- Sits on the shaft of a small stepper motor and drives the first gear of a toy's reduction.
- Motor shaft: 1.5 mm, smooth steel, no flat. Datum: z = 0 at the motor's face. A fixed boss round the shaft, 6 mm across, reaches z = 1. The shaft ends at z = 3.6.
- Mate: acetal gear, 36 teeth, module 0.4, 20 degrees, shifted in by 0.3, centres 9.6 mm, from z = 1.7 to 3.5. Ratio 3:1.
- At assembly the motor goes on last, with this part already on its shaft, through a 6.1 mm hole.
- Torque 0.9 mN m at most, 1950 rpm, reversing with every step.
- It must not slip on the shaft: the robot counts steps and has no other measure of its way.
- Indoors. Small bench presses are at hand. 40,000 a year.

The fit on a smooth shaft decides the material. A plastic pinion this small would relax and slip in time; brass keeps its grip and runs well on acetal. The bore is 1.48 mm, 0.02 mm under the shaft, with a lead-in at the motor's end.

A 3:1 ratio to 36 teeth asks for 12. At 20 degrees, fewer than 17 teeth are undercut unless the profile is shifted; (17 - 12) / 17 = 0.29, so 0.3 is enough. The tips are then 5.84 mm across and just pass the 6.1 mm hole.

It is 2.4 mm long and sits from z = 1.2 to 3.6, which covers the mate at both sides in the middle of its end play. That leaves 0.2 mm to the motor's boss. There is no hub: 1.28 mm of brass between bore and tooth root is plenty for 0.9 mN m.

Free-cutting bar is turned, drilled and parted off. The bore is reamed, then the teeth are hobbed.

The part in CadQuery (millimetres):

```python
"""Pinion. Its z = 0 is its end toward the motor, 1.2 mm from the motor's face."""

import math
import cadquery as cq

LEAD_IN = 0.3
MODULE, PRESSURE, SHIFT, BACKLASH = 0.4, 20, 0.3, 0.04
PINION_TEETH = 12
PINION_W = 2.4
MOTOR_SHAFT = 1.5
PINION_BORE = MOTOR_SHAFT - 0.02


def teeth(count):
    """An involute gear's outline with a tooth on +x. Pinions are shifted out, and wheels in by as much."""
    shift, pressure = SHIFT if count == PINION_TEETH else -SHIFT, math.radians(PRESSURE)
    pitch = MODULE * count / 2
    base, root, tip = pitch * math.cos(pressure), pitch + MODULE * (shift - 1.25), pitch + MODULE * (shift + 1)
    thick = MODULE * (math.pi / 2 + 2 * shift * math.tan(pressure)) - BACKLASH

    def flank(tooth, radius, side):
        roll = math.acos(min(base / radius, 1))
        half = thick / (2 * pitch) + math.tan(pressure) - pressure - math.tan(roll) + roll
        angle = tooth * 2 * math.pi / count + side * half
        return radius * math.cos(angle), radius * math.sin(angle)

    gear = cq.Workplane("XY").moveTo(*flank(0, root, -1))
    for k in range(count):
        if k > 0:
            gear = gear.lineTo(*flank(k, root, -1))
        gear = (
            gear.threePointArc(flank(k, pitch, -1), flank(k, tip, -1))
            .lineTo(*flank(k, tip, 1))
            .threePointArc(flank(k, pitch, 1), flank(k, root, 1))
        )
    return gear.close()


bore = (
    cq.Workplane("XZ")
    .polyline([
        (0, 0),
        (PINION_BORE / 2 + LEAD_IN, 0),
        (PINION_BORE / 2, LEAD_IN),
        (PINION_BORE / 2, PINION_W),
        (0, PINION_W),
    ])
    .close()
    .revolve(360, (0, 0), (0, 1))
)

pinion = teeth(PINION_TEETH).extrude(PINION_W).cut(bore)

result = pinion
```
